A toothed roller returns the belt at the far end of a small linear axis. This axle holds it on a sliding steel plate.

- The plate is 4.5 mm thick with an 8 mm bore. Its underside slides on the axis bed, so nothing may stand out below.
- The roller is 18.6 mm long and turns on two 686 bearings (6 x 13 x 5 mm), one at each end. Their inner rings are 8.2 mm across outside.
- The belt's middle runs 10 mm above the plate's upper face.
- A cover lies 25 mm above that face.
- Belt pull on the roller: 400 N, at its middle.
- The roller must come off for new bearings while the axle stays in the plate.
- 450 a year, in dry indoor use.

With a fixed belt height and standard bearings, the axle is a stepped pin, turned from C45 bar in two collet set-ups and blackened.

Its foot is 8.04 mm across and is pressed into the 8 mm bore, flush with the plate's underside; a screw head there would scrape the bed. The same diameter runs on for 0.7 mm above the plate. This collar carries only the lower inner ring, keeps the roller off the plate, and sets the belt's height: 0.7 + 18.6 / 2 = 10 mm.

Above it the pin is 6 mm for the bearings. The pull bends it at the collar with 400 x 9.3 = 3,720 N mm, which is 175 MPa, about half of C45's yield.

A clip in a 4 mm groove holds the roller with 0.1 mm of end play and comes off by hand tool. The tip ends 21.8 mm above the plate, clear of the cover.

The clip is 9 mm across, so it reaches 0.4 mm past the upper inner ring all round, over the part of the bearing that turns with the roller. Straight on the bearing it could rub there, so a shim of 6 x 8 x 0.2 mm lies under it and touches only the inner ring. The groove starts 0.7 + 18.6 + 0.2 + 0.1 = 19.6 mm above the plate, which leaves room for the shim and the end play. The shim must go back on whenever the bearings are changed.

CAD program (build123d, mm):

```python
"""Idler axle."""

from functools import cache
from build123d import *

CUT = Mode.SUBTRACT
PULLEY_FLANGE = 1.2
PULLEY_FACE = 16.2
SLIDER_T = 4.5
ROLLER_L = PULLEY_FACE + 2 * PULLEY_FLANGE
AXLE_COLLAR = 0.7
AXLE_D = 6
AXLE_FOOT = 8
CLIP_D = 4
CLIP_W = 0.75
SHIM_T = 0.2  # a shim 6 x 8 keeps the clip off the bearing's turning outer ring


def turned(points, places=(Location(),), mode=Mode.ADD):
    """Revolves an outline of (diameter, z) about z."""
    with BuildPart() as body:
        with BuildSketch(Plane.XZ):
            Polygon(*[(d / 2, z) for d, z in points], align=None)
        revolve(axis=Axis.Z)
    with Locations(*places):
        add(body.part, mode=mode)


CLIP_Z = AXLE_COLLAR + ROLLER_L + SHIM_T + 0.1


@cache
def make_idler_axle():
    spigot = AXLE_FOOT + 0.04  # pressed in flush with the slider's underside
    with BuildPart() as axle:
        turned([(0, -SLIDER_T), (spigot - 0.6, -SLIDER_T), (spigot, 0.3 - SLIDER_T), (spigot, AXLE_COLLAR), (AXLE_D, AXLE_COLLAR),
                (AXLE_D, CLIP_Z + 1.9), (AXLE_D - 0.6, CLIP_Z + 2.2), (0, CLIP_Z + 2.2)])
        turned([(CLIP_D, CLIP_Z), (AXLE_D, CLIP_Z), (AXLE_D, CLIP_Z + CLIP_W), (CLIP_D, CLIP_Z + CLIP_W)], mode=CUT)
    return axle.part


result = make_idler_axle()
```
